Body of a robot joint, 300 a year, painted, visible. Datum: output seam z = 0 on the joint's axis.

From the output it takes a retainer, 86 mm, z = 0.5 to 5, with twelve M3 screws on 78 mm; a crossed roller bearing, 70 x 10 mm, from z = 5; a turning cup of 63.5 mm; and a fixed toothed ring, 85 x 10 mm, from z = 41.5, with sixteen M4 holes on 75 mm. Four of those also hold an 85 mm motor unit behind it. A gasketed lid closes at z = 109.

At right angles, at z = 61, the neighbouring link enters: spigot 81 x 11 mm, face 56 mm from the axis, eight radial M4 threads, two 5 mm dowels on 72 mm. Three 2 mm leads with a plug pass from there to the motor's rear.

Peak torque 185 N m, tilting moment about 200 N m. Keep the barrel within 95 mm.

A barrel with a side stub wastes most of a billet, and 300 a year won't pay for a die. I sand-cast it in A356 and machine the seats.

The barrel is 90 mm outside. The motor's end is bored to 85 mm, so the wall is 2.5 mm there. Round the cup it is over 11 mm thick, and that ring of metal takes the M4 threads, 11 mm deep.

A shoulder of 64 mm bore, 2 mm thick, stops the bearing. The retainer's recess ends 0.25 mm past the bearing's edge, so that its screws clamp the ring and not the housing.

The stub has the barrel's form with a 2.5 mm blend. Its socket keeps a 4.3 mm wall, with countersinks for the radial screws and dowel holes in its floor. A 12 x 24 mm slot lets leads and plug through to the bore.

The model, in build123d:

```python
"""Large housing."""

from math import acos, cos, radians, sin, tan
from types import SimpleNamespace
from build123d import *

PITCH = {2: 0.4, 2.5: 0.45, 3: 0.5, 4: 0.7, 5: 0.8, 6: 1, 8: 1.25}
TAP_DRILL = {2: 1.6, 2.5: 2.05, 3: 2.5, 4: 3.3, 5: 4.2, 6: 5, 8: 6.8}
CLEAR = {2: 2.4, 2.5: 2.9, 3: 3.4, 4: 4.5, 5: 5.5, 6: 6.6, 8: 9}
LEAD_IN = 0.5
DOWEL_FIT = 0.02
UP = (0, 0, 1)
DOWN = (0, 0, -1)
RIGHT = (1, 0, 0)
LEFT = (-1, 0, 0)
BACK = (0, 1, 0)
ABOVE, BELOW = (Align.CENTER, Align.CENTER, Align.MIN), (Align.CENTER, Align.CENTER, Align.MAX)
SEAT_WALL = 2.5
SEAT_PLAY = 0.12
SOCKET_SCREWS, RUNNING_GAP, STUB_BLEND = 8, 0.5, 2.5
BARREL_WALL, SPIGOT_WALL, SPIGOT_PIN_ANGLES = 2.5, 9, (90, 270)
ROLLER_Z = 5
ROLLER_W = 10
CUP_Z = 17.5
REAR_PLATE_T = 4
CAM_HUB = 7
ROTOR_BEARING = (17, 26, 5)
SHAFT_SEAL = (17, 23, 3)
CLAMP_GAP = 0.25  # under a bearing's cover, so that its screws clamp the ring
BRAKE_T = 10
BRAKE_FOOT = 1.5
PILLAR_L = 15
TIE_ANGLES = (33.75, 123.75, 213.75, 303.75)
CABLE_WAY = 12
RING_T = 4


def joint_size(**sizes):
    """One size of joint. z runs from the seam at the output toward the cap; the side port looks along +x."""
    s = SimpleNamespace(**sizes)
    s.r = s.d / 2
    s.bore = s.d - 2 * BARREL_WALL
    s.spline_z = CUP_Z + s.cup_l
    s.plate_z = s.spline_z + s.spline_w
    s.bearing_z = s.plate_z + s.floor + 0.5 - ROTOR_BEARING[2]
    s.seal_z = s.bearing_z - 1 - SHAFT_SEAL[2]
    s.hub_z = s.seal_z - 0.6
    s.cam_z = s.hub_z - CAM_HUB
    s.stack_z = s.plate_z + s.floor + 0.5 + s.winding
    s.rear_z = s.stack_z + s.stack + s.winding + 0.5
    s.brake_z = s.rear_z + REAR_PLATE_T
    s.encoder_z = s.brake_z + BRAKE_T + 0.5
    s.board_z = s.brake_z + BRAKE_FOOT + PILLAR_L
    s.end = s.length - RING_T - 1
    s.ring_r = s.r - 4.4
    s.ear_r = (s.stator + s.bore) / 4
    s.groove_r = s.stator / 2 + 1.5
    s.sleeve_d = s.d - 2 * SEAT_WALL - SEAT_PLAY
    return s


LARGE = joint_size(name="Large", d=90, length=114, axis_z=61, port=56, socket=81, deep=11, socket_m=4, pin=(5, 12), web=9,
                   retainer=86, retainer_pcd=78, retainer_screws=12, roller=(45, 70, 56), seal=(50, 58), teeth_d=63.5, cup_l=24, boss=40, boss_bore=20, boss_pcd=30, boss_screws=8, boss_m=6, boss_pin_pcd=34,
                   spline=85, spline_w=10, spline_pcd=75, spline_holes=16, spline_m=4, spline_screw=20, tie_pcd=75, tie_screw=55, floor=2.5, nose=30,
                   stator=69, stack=18, gap_d=51, rotor_bore=40, winding=5, ratio=160, rated=125, peak=185)


def polar(r, angle):
    return r * cos(radians(angle)), r * sin(radians(angle))


def outline(plane, *points):
    """A closed sketch through points (u, v), or (u, v, radius) for a rounded corner."""
    corners = []
    for k, point in enumerate(points):
        here = Vector(point[:2])
        if len(point) == 2 or not point[2]:
            corners.append([here])
            continue
        a, b = ((Vector(points[j % len(points)][:2]) - here).normalized() for j in (k - 1, k + 1))
        half, r = acos(a.dot(b)) / 2, point[2]
        corners.append([here + a * (r / tan(half)), here + (a + b).normalized() * (r / sin(half) - r), here + b * (r / tan(half))])
    with BuildSketch(plane) as sketch:
        with BuildLine():
            for corner, following in zip(corners, corners[1:] + corners[:1]):
                if len(corner) == 3:
                    ThreePointArc(*corner)
                if (corner[-1] - following[0]).length > 1e-6:
                    Line(corner[-1], following[0])
        make_face()
    return sketch.sketch


def profile(*points):
    """Half section of a turned piece through points (r, z), or (r, z, chamfer)."""
    corners = []
    for k, point in enumerate(points):
        here = Vector(point[:2])
        if len(point) == 2:
            corners.append(point)
        else:
            corners += [tuple(here + (Vector(points[j % len(points)][:2]) - here).normalized() * point[2])[:2] for j in (k - 1, k + 1)]
    return outline(Plane.XZ, *corners)


def rod(d, low, high, mode=Mode.ADD):
    with Locations((0, 0, low)):
        Cylinder(d / 2, high - low, align=ABOVE, mode=mode)


def spots(way, *points):
    """Places for screws and their holes; way points out of the face."""
    return [Location(Plane(p, z_dir=way)) for p in points]


def circle_spots(way, pcd, z, angles):
    return spots(way, *((*polar(pcd / 2, a), z) for a in angles))


def radial_spots(r, z, angles):
    return [Location(Plane((*polar(r, a), z), x_dir=UP, z_dir=(*polar(1, a), 0))) for a in angles]


def evenly(n, first=0):
    return [first + 360 * k / n for k in range(n)]


def sunk(places, depth):
    return [p * Pos(0, 0, -depth) for p in places]


def drilled(places, d, depth, lead=0.0):
    with Locations(*sunk(places, -lead)):
        Cylinder(d / 2, depth + lead, align=BELOW, mode=Mode.SUBTRACT)


def tapped(places, m, depth):
    """A blind thread, with the tap drill three pitches deeper."""
    drilled(places, m, depth)
    drilled(places, TAP_DRILL[m], depth + 3 * PITCH[m])


def countersunk(places, m, depth, swell=0.0):
    """For ISO 10642; the cone runs on by swell where the face isn't flat."""
    drilled(places, CLEAR[m], depth)
    with Locations(*sunk(places, -swell)):
        Cone(m / 2, 1.12 * m + swell, 0.62 * m + swell, align=BELOW, mode=Mode.SUBTRACT)


def dowel_holes(places, dowel, tight, hole=drilled):
    """For dowels (d, length) that lie half in each piece."""
    hole(places, dowel[0] + (-DOWEL_FIT if tight else DOWEL_FIT), dowel[1] / 2 + 1.5)


def port_at(s):
    """The side port's face, with z pointing into the housing and x along the barrel."""
    return Location(Plane((s.port, 0, s.axis_z), x_dir=UP, z_dir=LEFT))


def socket_spots(s, side=1):
    """The radial screws of a socket whose face is z = 0 and which lies on that side of it."""
    return radial_spots(s.r, side * s.deep / 2, evenly(SOCKET_SCREWS, 180 / SOCKET_SCREWS))


def spigot_pin_spots(s, way, z):
    """Two dowels between a spigot's end and its socket's floor clock the joint and carry its torque."""
    return circle_spots(way, s.socket - SPIGOT_WALL, z, SPIGOT_PIN_ANGLES)


def socket(s, place=Location(), swell=0.5, pin_hole=drilled):
    """Cuts a socket into a link whose face is z = 0 of the place and whose body lies above it."""
    revolve(place * profile((0, 0), (s.socket / 2 + LEAD_IN, 0), (s.socket / 2, LEAD_IN), (s.socket / 2, s.deep), (0, s.deep)), Axis(place), mode=Mode.SUBTRACT)
    countersunk([place * p for p in socket_spots(s)], s.socket_m, 6, swell)
    dowel_holes([place * p for p in spigot_pin_spots(s, DOWN, s.deep)], s.pin, False, pin_hole)


def retainer_spots(s):
    return circle_spots(DOWN, s.retainer_pcd, RUNNING_GAP, evenly(s.retainer_screws, 30))


def spline_spots(s, all_holes=False):
    """Where the motor's four ties lie on the same circle, they take four of the ring's holes."""
    free = all_holes or s.tie_pcd != s.spline_pcd
    return circle_spots(UP, s.spline_pcd, s.plate_z, [a for a in evenly(s.spline_holes, 180 / s.spline_holes) if free or a not in TIE_ANGLES])


def tie_spots(s):
    return circle_spots(UP, s.tie_pcd, s.brake_z, TIE_ANGLES)


def barrel(s, front=RUNNING_GAP, back=0, side=0):
    """The housing's outer form: a barrel and a side stub 0.4 less in diameter, blended. It begins at z = front; back and side would add stock to the other two faces, and are 0 here."""
    with BuildPart() as tee:
        rod(s.d, front, s.end + back)
        with Locations(Plane((0, 0, s.axis_z), x_dir=BACK, z_dir=RIGHT)):
            Cylinder(s.r - 0.2, s.port + side, align=ABOVE)
        fillet([e for e in tee.edges() if e.geom_type not in (GeomType.LINE, GeomType.CIRCLE)], STUB_BLEND)
    return tee.part


def housing_bore(s):
    """The bore from the output to the cap, as (r, z)."""
    bore, seat, cup, step, ledge = s.bore / 2, s.roller[1] / 2, s.teeth_d / 2 + 1.6, ROLLER_Z + CLAMP_GAP, ROLLER_Z + ROLLER_W + 2
    spline = [(s.spline / 2, s.spline_z)] + [(s.spline / 2, s.plate_z - LEAD_IN), (s.spline / 2 + LEAD_IN, s.plate_z), (bore, s.plate_z)] * (s.spline < s.bore)
    return [(s.retainer / 2 + LEAD_IN, RUNNING_GAP), (s.retainer / 2, RUNNING_GAP + LEAD_IN), (s.retainer / 2, step), (seat + LEAD_IN, step), (seat, step + LEAD_IN), (seat, ROLLER_Z + ROLLER_W),
            (seat - 3, ROLLER_Z + ROLLER_W), (seat - 3, ledge), (cup, ledge), (cup, s.spline_z), *spline, (bore, s.end - LEAD_IN), (bore + LEAD_IN, s.end)]


s = LARGE

with BuildPart() as housing:
    add(barrel(s))
    revolve(profile((0, RUNNING_GAP), *housing_bore(s), (0, s.end)), Axis.Z, mode=Mode.SUBTRACT)
    socket(s, port_at(s))
    with BuildSketch(Plane.YZ.offset(s.port)):  # the cables' way from the port to the board
        with Locations((0, s.axis_z + 7)):
            SlotOverall(2 * CABLE_WAY, CABLE_WAY, rotation=90)
    extrude(amount=s.bore / 2 - 1 - s.port, mode=Mode.SUBTRACT)
    tapped(sunk(retainer_spots(s), ROLLER_Z - RUNNING_GAP), 3, 7)
    tapped(sunk(spline_spots(s), s.spline_w), s.spline_m, s.spline_screw - s.spline_w + 1.2)
    tapped(sunk(tie_spots(s), s.brake_z - (s.plate_z if s.spline < s.bore else s.spline_z)), s.spline_m, s.spline_screw - s.spline_w + 1.2)

result = housing.part
```
